- Closes the rear of a servo motor, fixes the rear bearing and carries the encoder.
- Datum: axis, joint face z = 0, z rearward, +y to the power outlet.
- Housing: bore 55 H7, O-ring 56 × 1 in a 57.5 gland 2.4 deep; M3 tie screws at (±17, ±27), heads 5.5.
- Bearing 26 × 8 from z = -2.5, fixed with retaining compound, and a circlip behind it (groove 27.2 × 1.3). Load 83 N radial, 120 N axial.
- Live pins on radius 24.3 reach z = 1.1. A PET liner, 52.35 outside and 0.25 thick, is glued in round them from z = -4.7 to 4.3.
- Winding: 32.6 free inside its end; its connection ring, 51 across, reaches z = 0.6. The rotor's core ends at z = -4.5.
- Encoder: face z = 9.1, pilot 25.92 in the bearing's seat, three M2.5 on radius 21 at 0°, 130°, 230°.
- Cover: same face, pilot bore 53, O-ring 53 × 1 pressed on the face in a gland 55.8 across and 0.75 deep, four M2.5 at (±27.2, ±17.2).
- Power outlet: flat y = 30, slot 10.6 × 3.6 and M2.5 at x = ±11.5, all at z = 2.9. Its grommet lies across the joint with the housing too, bedded in sealant.
- Earth screw M3, radius 20 at 30°.
- IP65, about 100 °C; 10,000 a year.

One piece must centre bearing, encoder and cover on the same axis. A380 die casting gives the pockets and lugs cheaply at this volume; the fits are then turned.

A web from z = 5 to 9.1 closes the motor, 3.9 mm behind the live pins. The pocket's wall is only 1.5 mm outside them, so it is bored to 52.4 for the liner that insulates it. The web is 4.1 mm thick, enough thread for the encoder and earth screws. The bearing's hub hangs forward from it with a 2.4 mm wall at its thinnest. A 22 mm lip stops the bearing's outer ring in front, and the circlip groove lies in the web, where the metal is thickest.

The spigot is 54.96 mm, with a 56 mm land for the O-ring. The tie screws clamp 4 mm lugs, so their 3 mm heads stay below the cover's face. A rim 52.94 across and 2.4 high pilots the cover with 0.03 mm of play a side.

The outlet's slot opens into the front pocket. Its two threads are blind, so no water follows them in.

The part in CadQuery (millimetres):

```python
"""Rear shield."""

import math
import cadquery as cq

FRAME = 60
HALF = FRAME / 2
STEP = 20  # the corners are stepped back to this, to reach the mounting screws
STEP_INNER_R = 5
STEP_OUTER_R = 2
FACE_R = 38
TIE_XY = (17, 27)
TIE_HOLE = 3.4  # ISO 273 medium for M3
DRAFT = 1.5  # die castings, outside
CORE_SLOPE = math.tan(math.radians(3))  # die castings, inside
STOCK = 0.6  # on the machined faces of the castings
LEAD_IN = 0.3
SLIP = 0.03  # play of the cover's pilot, a side
SPIGOT_PLAY = 0.04  # the middle of f6
PITCH = {2.5: 0.45, 3: 0.5, 4: 0.7}
POINT = math.tan(math.radians(31))  # depth of a 118 degree drill point, to its radius
BODY_AT = 11
BODY_LEN = 56
BORE = 55
SPIGOT_LEN = 4
ORING_D = 56
GLAND_D, GLAND_LEN = 57.5, 2.4  # 25% of squeeze
GLAND_LEAD = 0.7
REAR_AT = BODY_AT + BODY_LEN
REAR_LEN = 9.1
LUG_T = 4
BARREL_D = 59.8
BARREL_ROOT_R = 3
PAD_W = 27.4
WEB_Z = 5
REAR_POCKET_D, REAR_POCKET_Z = 52.4, 4.3  # bored for the liner
REAR_HUB_D = 30.6
LIP_D, LIP_T = 22, 1.3
RIM_D, RIM_BORE, RIM_H = 53, 49.5, 2.4  # pilot of the cover
SLOT_L, SLOT_W, SLOT_DEPTH = 10.6, 3.6, 5.5  # way of the cores under the power outlet's cap
EARTH_AT = 20
EARTH_ANGLE = 30
SMALL_TAP, CAP_TAP = 4.7, 3.7  # depth of the M2.5 threads for the cover and the power outlet's cap
EAR_XY = (27.2, 17.2)
REAR_BEARING = (10, 26, 8, 15.1)
REAR_BEARING_AT = 64.5
CLIP_AT = REAR_BEARING_AT + REAR_BEARING[2]
BORE_GROOVE_D, BORE_GROOVE_W = 27.2, 1.3  # DIN 472
ENCODER_TURN = 180  # the encoder is mounted half a turn round
POST_AT = 21
POST_ANGLES = (50, 180, 310)  # on the encoder, before that turn; uneven, so that it goes on one way only
POWER_CAP_AT, POWER_CAP_SCREW = 69.9, (11.5, 0)


def polar(radius, angle):
    return radius * math.cos(math.radians(angle)), radius * math.sin(math.radians(angle))


def turned_by(point, angle):
    cos, sin = polar(1, angle)
    return point[0] * cos - point[1] * sin, point[0] * sin + point[1] * cos


def corners(x, y):
    return [(x, y), (-x, y), (-x, -y), (x, -y)]


def outline(points):
    """A closed outline; a third number rounds that corner."""
    flat = cq.Sketch().polygon([point[:2] for point in (*points, points[0])])
    for x, y, *radius in points:
        if radius:
            flat = flat.reset().vertices(cq.selectors.NearestToPointSelector((x, y, 0))).fillet(radius[0])
    return flat.reset()


def revolved(points):
    """A half section of (radius, z), revolved."""
    return cq.Workplane("XZ").placeSketch(outline(points)).revolve(360, (0, 0, 0), (0, 1, 0))


def inset(points, depth):
    """A right-angled, counterclockwise outline moved inward, with its roundings kept concentric."""
    moved = []
    for k, (x, y, *radius) in enumerate(points):
        before, after = points[k - 1], points[(k + 1) % len(points)]
        length_in, length_out = math.dist(before[:2], (x, y)), math.dist((x, y), after[:2])
        ux, uy = (x - before[0]) / length_in, (y - before[1]) / length_in
        vx, vy = (after[0] - x) / length_out, (after[1] - y) / length_out
        turn = ux * vy - uy * vx
        moved.append((x - depth * (uy + vy), y + depth * (ux + vx), *[r - turn * depth for r in radius]))
    return moved


def drafted(points, start, end, angle=DRAFT):
    """The outline raised from z = start to end, narrowing on the way by that angle."""
    height = end - start
    narrowed = inset(points, height * math.tan(math.radians(angle)))
    return (
        cq.Workplane("XY", origin=(0, 0, start))
        .placeSketch(outline(points), outline(narrowed).moved(cq.Location((0, 0, height))))
        .loft(ruled=True)
    )


def drill_depth(d, depth):
    return depth + 1.6 * PITCH[d]


def tapped_hole(d, depth):
    """A blind metric thread and its core hole, from z = 0 downward."""
    core, floor = (d - PITCH[d]) / 2, drill_depth(d, depth)
    return revolved([(0, 0), (d / 2, 0), (d / 2, -depth), (core, -depth), (core, -floor), (0, -floor - core * POINT)])


def frame_corners():
    quarter = [(HALF, -STEP, STEP_OUTER_R), (HALF, STEP, STEP_OUTER_R), (STEP, STEP, STEP_INNER_R)]
    return [(*turned_by(point, 90 * k), point[2]) for k in range(4) for point in quarter]


def top_face(z):
    """The flat under an outlet cap, with x across the motor."""
    return cq.Plane(origin=(0, HALF, z), xDir=(1, 0, 0), normal=(0, 1, 0))


def spigot_contour(radius, face, way):
    """From the tip: the spigot, the O-ring's land, a shoulder that fills the gland's lead-in, and the joint face. Way is the spigot's direction along z."""
    end, land, shoulder = GLAND_LEN - LEAD_IN, ORING_D / 2, GLAND_D / 2 - 0.2
    points = [(radius - LEAD_IN, SPIGOT_LEN), (radius, SPIGOT_LEN - LEAD_IN), (radius, end + 0.1), (land, end - 0.2), (land, GLAND_LEAD),
              (shoulder, GLAND_LEAD), (shoulder, 0), (FACE_R, 0)]
    return [(r, face + way * z) for r, z in points]


def cast_spigot(face, way):
    """The same with its stock, from the root."""
    land = ORING_D / 2 + STOCK
    return [(r, face + way * z) for r, z in [(land + GLAND_LEAD, STOCK), (land, STOCK + GLAND_LEAD), (BORE / 2 + STOCK - 0.2, SPIGOT_LEN + STOCK)]]


SPIGOT_R = (BORE - SPIGOT_PLAY) / 2
REAR_SEAT_R, REAR_SEAT_Z, CLIP_Z = REAR_BEARING[1] / 2 + 0.01, REAR_BEARING_AT - REAR_AT, CLIP_AT - REAR_AT
RIM_R, RIM_TOP = (RIM_D - 2 * SLIP) / 2, REAR_LEN + RIM_H
ENCODER_POSTS = [polar(POST_AT, angle + ENCODER_TURN) for angle in POST_ANGLES]
EARTH_XY = polar(EARTH_AT, EARTH_ANGLE)
REAR_SPIGOT_CONTOUR = spigot_contour(SPIGOT_R, 0, -1)
REAR_POCKET_CONTOUR = [(REAR_POCKET_D / 2 + LEAD_IN, -SPIGOT_LEN), (REAR_POCKET_D / 2, -SPIGOT_LEN + LEAD_IN), (REAR_POCKET_D / 2, REAR_POCKET_Z), (REAR_POCKET_D / 2 - 2 * STOCK, REAR_POCKET_Z)]
RIM_CONTOUR = [(RIM_R - LEAD_IN, RIM_TOP), (RIM_R, RIM_TOP - LEAD_IN), (RIM_R, REAR_LEN), (FACE_R, REAR_LEN)]
REAR_SEAT_CONTOUR = [(RIM_BORE / 2, RIM_TOP), (RIM_BORE / 2, REAR_LEN), (REAR_SEAT_R + LEAD_IN, REAR_LEN), (REAR_SEAT_R, REAR_LEN - LEAD_IN), (REAR_SEAT_R, REAR_SEAT_Z),
                     (LIP_D / 2, REAR_SEAT_Z), (LIP_D / 2, REAR_SEAT_Z - LIP_T)]


def pad_stock(width):
    """The cast flat under a cap, with its stock for milling."""
    return [(-width / 2, HALF - 4.5), (width / 2, HALF - 4.5), (width / 2, HALF + 0.9, 0.8), (-width / 2, HALF + 0.9, 0.8)]


def barrel_wire(z, depth):
    """The barrel and its side flats, blended together, moved inward by depth."""
    half, step, barrel = HALF - depth, STEP - depth, BARREL_D / 2 - depth
    corner, root = STEP_OUTER_R - depth, BARREL_ROOT_R + depth
    y = step + root
    x = math.sqrt((barrel + root) ** 2 - y**2)
    tx, ty = x * barrel / (barrel + root), y * barrel / (barrel + root)
    path = cq.Workplane("XY", origin=(0, 0, z)).moveTo(half, corner - step)
    for s in (1, -1):
        path = (
            path.lineTo(s * half, s * (step - corner))
            .tangentArcPoint((s * (half - corner), s * step), relative=False)
            .lineTo(s * x, s * step)
            .tangentArcPoint((s * tx, s * ty), relative=False)
            .threePointArc((0, s * barrel), (-s * tx, s * ty))
            .tangentArcPoint((-s * x, s * step), relative=False)
            .lineTo(s * (corner - half), s * step)
            .tangentArcPoint((-s * half, s * (step - corner)), relative=False)
        )
    return path.close().val()


def rear_shield_back(start, end):
    notch = TIE_XY[0] - PAD_W / 2
    narrowing = (end - start) * math.tan(math.radians(DRAFT))
    barrel = cq.Solid.makeLoft([barrel_wire(start, 0), barrel_wire(end, narrowing)], True)
    back = cq.Workplane(obj=barrel).union(drafted(corners((PAD_W + 1) / 2, HALF), start, end))
    room = drafted([(x, y, notch) for x, y in corners(2 * notch, 2 * notch)], start, end, -DRAFT)
    for x, y in corners(TIE_XY[0] + notch, TIE_XY[1] + notch):
        back = back.cut(room.translate((x, y, 0)))  # room for the tie screws' heads
    return back


def rear_shield_casting():
    face, top = REAR_LEN + STOCK, RIM_TOP + STOCK
    tip, lip, pocket, hub = -SPIGOT_LEN - STOCK, REAR_SEAT_Z - LIP_T, REAR_POCKET_D / 2 - STOCK + 0.2, REAR_HUB_D / 2
    inner, outer = RIM_BORE / 2 - STOCK, RIM_R + STOCK
    return (
        drafted(frame_corners(), -STOCK, LUG_T)
        .union(rear_shield_back(-STOCK, face))
        .union(drafted(pad_stock(PAD_W - 0.4), -STOCK, face))
        .union(revolved([(0, 0), *cast_spigot(0, -1), (hub + 2, tip), (hub + 2, lip), (0, lip)]))
        .union(revolved([(inner - 1, face), (RIM_R, REAR_LEN), (outer + 1, face), (outer, face, 0.6), (outer - 0.15, top), (inner + 0.15, top), (inner, face, 0.6)]))  # pilot of the cover
        .cut(revolved([(pocket, tip), (pocket - (WEB_Z - tip) * CORE_SLOPE, WEB_Z, 0.6), (hub + (WEB_Z - lip) * CORE_SLOPE, WEB_Z, 1.2), (hub, lip), (hub, tip)]))
        .cut(revolved([(0, face), (REAR_SEAT_R - STOCK + 0.2, face), (REAR_SEAT_R - STOCK - 0.4, REAR_SEAT_Z + STOCK, 0.8), (LIP_D / 2 - STOCK + 0.15, REAR_SEAT_Z + STOCK),
                       (LIP_D / 2 - STOCK, lip), (0, lip)]))
    )


def cap_seat(screw, z):
    """What is cut for an outlet cap: its flat, the slot for the cores and two threads."""
    cut = cq.Workplane(top_face(z)).rect(FRAME, FRAME).extrude(2)
    cut = cut.union(cq.Workplane(top_face(z)).slot2D(SLOT_L, SLOT_W).extrude(-SLOT_DEPTH))
    thread = tapped_hole(2.5, CAP_TAP).rotate((0, 0, 0), (1, 0, 0), -90)
    for side in (-1, 1):
        cut = cut.union(thread.translate((side * screw[0], HALF, z + screw[1])))
    return cut


def holes(points, d, top, depth):
    """Plain holes from z = top downward."""
    return cq.Workplane("XY", origin=(0, 0, top)).pushPoints(points).circle(d / 2).extrude(-depth)


far, near = RIM_TOP + 2, -SPIGOT_LEN - 2
shield = (
    rear_shield_casting()
    .cut(revolved([*REAR_POCKET_CONTOUR[::-1], *REAR_SPIGOT_CONTOUR, (FACE_R, near), (REAR_POCKET_CONTOUR[-1][0], near)]))
    .cut(revolved([(0, far), (FACE_R, far), *RIM_CONTOUR[::-1], *REAR_SEAT_CONTOUR, (0, REAR_SEAT_Z - LIP_T)]))
    .cut(cq.Workplane("XY", origin=(0, 0, CLIP_Z)).circle(BORE_GROOVE_D / 2).extrude(BORE_GROOVE_W))
    .cut(holes(corners(*TIE_XY), TIE_HOLE, LUG_T, LUG_T + 1))
)
for x, y in corners(*EAR_XY):
    shield = shield.cut(tapped_hole(2.5, SMALL_TAP).translate((x, y, REAR_LEN)))
shield = (
    shield.cut(holes(ENCODER_POSTS, 2.5, REAR_LEN, REAR_LEN - WEB_Z + 1))  # M2.5, for the encoder
    .cut(holes([EARTH_XY], 3, REAR_LEN, REAR_LEN - WEB_Z + 1))  # M3, for the earth screw
    .cut(cap_seat(POWER_CAP_SCREW, POWER_CAP_AT - REAR_AT))
)

result = shield
```
